- Seals the gap between a robot's wrist module and its moving gripper plate.
- Measured from the module's end shoulder, which is flat from 64 to 78.5 mm across, but for four screw counterbores of 6 mm on a circle of 70.5 mm. The screws' heads lie 2.5 mm down in them. A nose of 64 mm stands on it, 7 mm high.
- The plate's rim is 63 mm across. It has a groove of 61 mm, from 17 to 19 mm above the shoulder, and its outer face lies at 20.5 mm.
- The plate sinks by 3 mm, shifts by 3 mm to any side, turns by 6.6° and tilts a little, at every loading cycle.
- It must hardly resist: three light springs, about 36 N together, bring the plate back.
- Coolant mist, oil and grinding dust.
- 300 pieces a year.

Oil and coolant settle the rubber: NBR. Small resistance to the stroke, the tilt and the sideways shift settles the shape: folds rather than a plain sleeve, which would have to stretch.

Three outward folds lie within 20 mm of height, between about 74 and 83 mm across, with a wall of 1.5 mm in radius. They open and close for the 3 mm stroke, and lean over for the sideways shift. They do not ease the turn: with both ends held fast, the wall would resist 6.6° with 2π × 38³ × 1 mm × 1 MPa × 0.115 / 27 mm, or about 1.5 N m (mean radius 38 mm, 27 mm along the folds). So the lip at the plate must be free to slip round in its groove, which is greased at assembly.

At the module a flat foot, 1.6 mm thick and 77 mm across, fits round the nose and gives a broad face for bonding. The four counterbores break that face: outside each, only 0.25 mm of bond would be left under the foot, too little to keep coolant out of the module. So they are filled flush with epoxy, and this sets before the foot is bonded over them. Whoever opens the module later must peel off the foot and dig the epoxy out of the screws' heads. At the plate a lip snaps into the 61 mm groove without glue, so the plate's end can be freed for service. With a bore of 61 mm too, nothing would press it on and mist could creep past. So this bore is moulded at 59.5 mm, and that of the collar beyond it at 61.5 mm for the rim's 63, which stretches both by about 2.5%. Greased, the lip still slips round at under 0.1 N m (0.9 N of tension round the ring, friction 0.5).

The part is pressed between two mould halves round a core, and stripped off that core while it is elastic. Such a mould is simple enough for 300 a year.

CAD program (CadQuery, mm):

```python
"""Bellows."""

import cadquery as cq

ISO_D = 63
BODY_END = 80
NOSE_D = 64
MODULE_LONG = 100.5
LIP_D, LIP_Z = 61, (97, 99)  # the groove that holds the bellows
LIP_GRIP = 1.5  # lip and collar are moulded so much smaller than groove and rim, and press on them


def round_body(*corners):
    """A body of revolution about Z through corners (diameter, z)."""
    return cq.Workplane("XZ").polyline([(d / 2, z) for d, z in corners]).close().revolve(360, (0, 0), (0, 1))


BELLOWS_FOLDS = [(77, 0), (83, 3.6), (75, 6.6), (82, 9.6), (74, 12.6), (79, 15.6), (NOSE_D + 5, 18.5)]  # diameter, z

long = MODULE_LONG - BODY_END - 0.5
low, high = (z - BODY_END for z in LIP_Z)
inside = [
    (ISO_D - LIP_GRIP, long),
    (ISO_D - LIP_GRIP, high),
    (LIP_D - LIP_GRIP, high),
    (LIP_D - LIP_GRIP, low),
    (NOSE_D, low),
    *[(d - 3, z) for d, z in BELLOWS_FOLDS[-2:0:-1]],
    (BELLOWS_FOLDS[0][0] - 2, 1.6),
    (NOSE_D, 1.6),
    (NOSE_D, 0),
]
bellows = round_body(*BELLOWS_FOLDS, (NOSE_D + 5, long), *inside)

result = bellows
```
